A router's table lies on nine cross members, and this member holds them up along the centre line of the bed. It runs between two end beams whose facing sides are 3,440 mm apart. Two legs stand under it, and no stretch between supports is longer than 1,040 mm. The cross members rest on it 205 mm above the floor, and the legs end at 105 mm. A stone can put 10 kN on the middle of one stretch. The welded bed is later heated to relieve stress; one is needed for each of 60 machines a year.

What matters is sag under the stone, since the table follows it. The levels leave 100 mm of height, and I use all of it with a 100 x 100 mm tube of 5 mm wall in S235.

Taking one stretch as a simple beam, 10 kN at its middle bends it by FL³/48EI = 10,000 x 1,040³ / (48 x 210,000 x 2.8 million), or 0.4 mm, at about 46 MPa. The real beam runs on over its legs and does better.

It is one piece, sawn to 3,440 mm, because a joint would need a weld in a loaded stretch. The end beams close the tube, so it has a 7 mm vent underneath, midway between the legs.

CAD program (build123d, mm):

```python
"""Spine."""

from build123d import *

BED_L = 3760
POST = 160
TUBE_WALL, TUBE_R = 5, 6
FRAME_Z = 105
BAY_Z = 205
SPINE_W = 100
DOWN = (0, 0, -1)
CUT = Mode.SUBTRACT
HANGING = (Align.CENTER, Align.CENTER, Align.MAX)


def facing(out, points):
    """Places on a face, with z pointing out of it."""
    return [Plane(origin=p, z_dir=out).location for p in points]


def tube(plane, width, height, length, wall=TUBE_WALL, radius=TUBE_R):
    """A hollow section, centred on the plane."""
    with BuildSketch(plane) as sketch:
        RectangleRounded(width, height, radius)
        RectangleRounded(width - 2 * wall, height - 2 * wall, radius - wall, mode=CUT)
    extrude(sketch.sketch, length / 2, both=True)


def holes(out, points, d, depth, sink=None):
    """Holes into the face that looks along out; sink is a counterbore's diameter and depth."""
    with Locations(*facing(out, points)):
        Cylinder(d / 2, depth, align=HANGING, mode=CUT)
        if sink:
            Cylinder(sink[0] / 2, sink[1], align=HANGING, mode=CUT)


with BuildPart() as part:
    tube(Plane.XZ, SPINE_W, BAY_Z - FRAME_Z, BED_L - 2 * POST)
    holes(DOWN, [(0, 0, (FRAME_Z - BAY_Z) / 2)], 7, TUBE_WALL)  # vent

result = part.part
```
